This door closes a 150 mm high indoor wall box for fibre cable and shelters the plugs beside it. Positions in mm: x from the hinge end, y from the wall, z from the lower edge.

- Hinge pin 3 mm thick at x 3.15, y 31.85, with heads 4.8 across and 1 high inside z 0 and 150. The box's knuckles are 14 long and 6.3 across, centred at z 20, 47.5, 75, 102.5 and 130. Between them its end wall, outer face at x 0, stops at y 27.85.
- Shut, it rests at y 33.5 on two lips, x 218 to 232.
- A padlock eye, 22 wide, z 2.5 to 4, passes through at x 162.
- A latch body, 25.6 x 15, fits at z 138. Its slider stops against the opening's edge at x 216. Its arms grip 1.8 at most.
- Plugs need 80 clear beyond x 233.5; cords leave up or down.
- It stays within x 370 and y 40, and opens 160 degrees.
- Edge loads: 40 N shut, 50 N open.
- 3,000 a year.

The latch arms grip 1.8 mm, so 1.5 mm DC01 with about 0.07 mm of powder on each face fits them. It is laser cut, curled and folded, which needs no large dies.

The panel runs to x 330, which leaves at least 92 mm for the plugs. There it turns back toward the wall with a 9 mm inside radius and ends 1 mm off it. Top and bottom stay open for the cords.

Six knuckles of 3.3 mm bore are curled from the hinge edge. Gaps of 15 mm between them take the box's 14 mm knuckles, and the end ones stop 1 mm short for the pin's heads. The outer face lies only 3.15 mm from the pin's axis, so the door can swing past 180 degrees.

The padlock slot is 28 x 4 mm. It gives the 22 mm eye 3 mm at each side for the arc of the swing, and 2 mm above it in case the door settles. The latch opening, 26 x 15.4 mm, leaves 0.2 mm around the body.

The model, in OpenSCAD:

```openscad
// Door. About the hinge pin, as it lies when shut: x runs from the pin to the free end, y toward the wall, z up from the lower edge.

$fn = 96;

LENGTH = 330;
HEIGHT = 150;
T = 1.5; // sheet thickness
HASP_X = 162;
SLOT_L = 28;
SLOT_W = 4;
SLOT_Z = 4; // the tab lies low in the slot, so that the door may settle
PIN_HEAD_H = 1;
CURL_R = 1.65;
CURL_ANGLE = 290;
KNUCKLES = 5;
KNUCKLE_PITCH = 27.5;
KNUCKLE_GAP = 15;
KNUCKLE_ZS = [for (i = [0 : KNUCKLES - 1]) HEIGHT / 2 + (i - (KNUCKLES - 1) / 2) * KNUCKLE_PITCH];
DOOR_SETBACK = 4.5; // from the pin to the door's edge between its knuckles
HINGE_X = T + CURL_R;
RETURN_R = 9;
RETURN_D = 34;
CORNER_R = 1;
DOOR_FACE = CURL_R + T; // from the pin to its outer face
LATCH_X = 216;
LATCH_Z = 138;
CASE_L = 25.6;
CASE_W = 15;
FIT = 0.2;
CUTOUT_L = CASE_L + 2 * FIT;
CUTOUT_W = CASE_W + 2 * FIT;
eps = 0.01;

end = LENGTH - HINGE_X; // outer face of the return
bend_x = end - T - RETURN_R; // centre of its bend
bend_y = RETURN_R + T - DOOR_FACE;

// Points of an arc, from one angle to another
function arc(centre, radius, from, to) =
    let (n = ceil($fn * abs(to - from) / 360))
    [for (i = [0 : n])
        let (angle = from + (to - from) * i / n)
        centre + radius * [cos(angle), sin(angle)]];

// Knuckle, panel and rounded return
module profile() {
    polygon(concat(
        arc([bend_x, bend_y], RETURN_R + T, -90, 0),
        [[end, RETURN_D - DOOR_FACE], [end - T, RETURN_D - DOOR_FACE]],
        arc([bend_x, bend_y], RETURN_R, 0, -90),
        arc([0, 0], CURL_R, 270, 270 - CURL_ANGLE),
        arc([0, 0], DOOR_FACE, 270 - CURL_ANGLE, 270)
    ));
}

// Waste outside the rounded corners of the return
module corners() {
    translate([end - T - eps, RETURN_D - DOOR_FACE - CORNER_R, HEIGHT / 2])
        for (m = [0, 1])
            mirror([0, 0, m])
                translate([0, 0, HEIGHT / 2 - CORNER_R])
                    rotate([90, 0, 90])
                        linear_extrude(T + 2 * eps)
                            difference() {
                                square(CORNER_R + eps);
                                circle(CORNER_R);
                            }
}

// Gaps for the knuckles of the base and the heads of the pin, padlock slot and latch cut-out
module cutouts() {
    rotate([90, 0, 0])
        linear_extrude(2 * (DOOR_FACE + T), center = true) {
            for (z = KNUCKLE_ZS)
                translate([0, z])
                    square([2 * DOOR_SETBACK, KNUCKLE_GAP], center = true);
            for (z = [0, HEIGHT])
                translate([0, z])
                    square([2 * DOOR_SETBACK, 2 * PIN_HEAD_H], center = true);
            translate([HASP_X - HINGE_X, SLOT_Z])
                square([SLOT_L, SLOT_W], center = true);
            translate([LATCH_X - HINGE_X - CUTOUT_L / 2, LATCH_Z])
                square([CUTOUT_L, CUTOUT_W], center = true);
        }
}

difference() {
    linear_extrude(HEIGHT) profile();
    corners();
    cutouts();
}
```
